We need the beam that carries one motor of a 5.65 kg quadcopter. Measure radii from the aircraft's centre.

- Two frame clamps, 8 mm wide with 18.04 mm bores, sit at radii 44 and 72. The inner one has a 3 mm pin from below.
- The motor mount's 18.04 mm socket runs from radius 364.4 to a stop at 400.4, with a 3 mm pin from below at 392.4. The motor axis is at 438.4.
- A leg bracket with an 18.3 mm bore grips from 269 to 323; on one beam a sensor bracket grips from 124 to 170.
- Three 3 mm motor wires run inside, side by side, and need a clear way past the pins.
- Keep radii below 34 free for their bend.

Full thrust is 32 N upward at the motor. A landing on one foot pushes up with about 220 N at radius 322. It works outdoors in spray. 200 a year.

The landing decides the section. The beam bends most at the outer clamp's face, radius 76, under 220 N × 246 mm = 54 N m. The clamps fix the outside at 18 mm. With a 1 mm wall the section modulus is 215 mm³, so the stress is 252 MPa; full thrust gives only 54 MPa. 7075-T6 yields at about 500 MPa. 6061-T6, at about 275, would leave almost no margin, and a thicker wall would cost mass on every arm.

The part is drawn tube, sawn to 362 mm, so it reaches from radius 38.4 to the mount's stop. The 16 mm bore takes the three wires with room to pull them through.

Two 3 mm holes, 5.6 and 354 mm from the inner end, go through the lower wall only. Short pins can then end at the bore instead of crossing the wires. Both holes lie inside clamped lengths, away from the highest bending.

CAD program (CadQuery, mm):

```python
"""Arm, along z from its inner end, which sits at radius 38.4; +x faces down in the aircraft."""

import math
import cadquery as cq

MOTOR_PITCH = 620
MOTOR_R = MOTOR_PITCH / math.sqrt(2)
ARM_D = 18
TUBE_WALL = 1
ARM_LENGTH = 362
ARM_END = 38  # from the motor axis
ARM_START = MOTOR_R - ARM_END - ARM_LENGTH
CLAMP_RADII = (44, 72)
PIN_D = 3  # spring pins from below, flush with the tube's bore, clock the arm in its clamp and the mount on the arm
PIN_X = -46


def tube(d, length):
    return cq.Workplane("XY").circle(d / 2).circle(d / 2 - TUBE_WALL).extrude(length)


ARM_PIN_ZS = (CLAMP_RADII[0] - ARM_START, ARM_LENGTH + ARM_END + PIN_X)

pins = (
    cq.Workplane("YZ")
    .pushPoints([(0, z) for z in ARM_PIN_ZS])
    .circle(PIN_D / 2)
    .extrude(ARM_D)
)
arm = tube(ARM_D, ARM_LENGTH).cut(pins)

result = arm
```
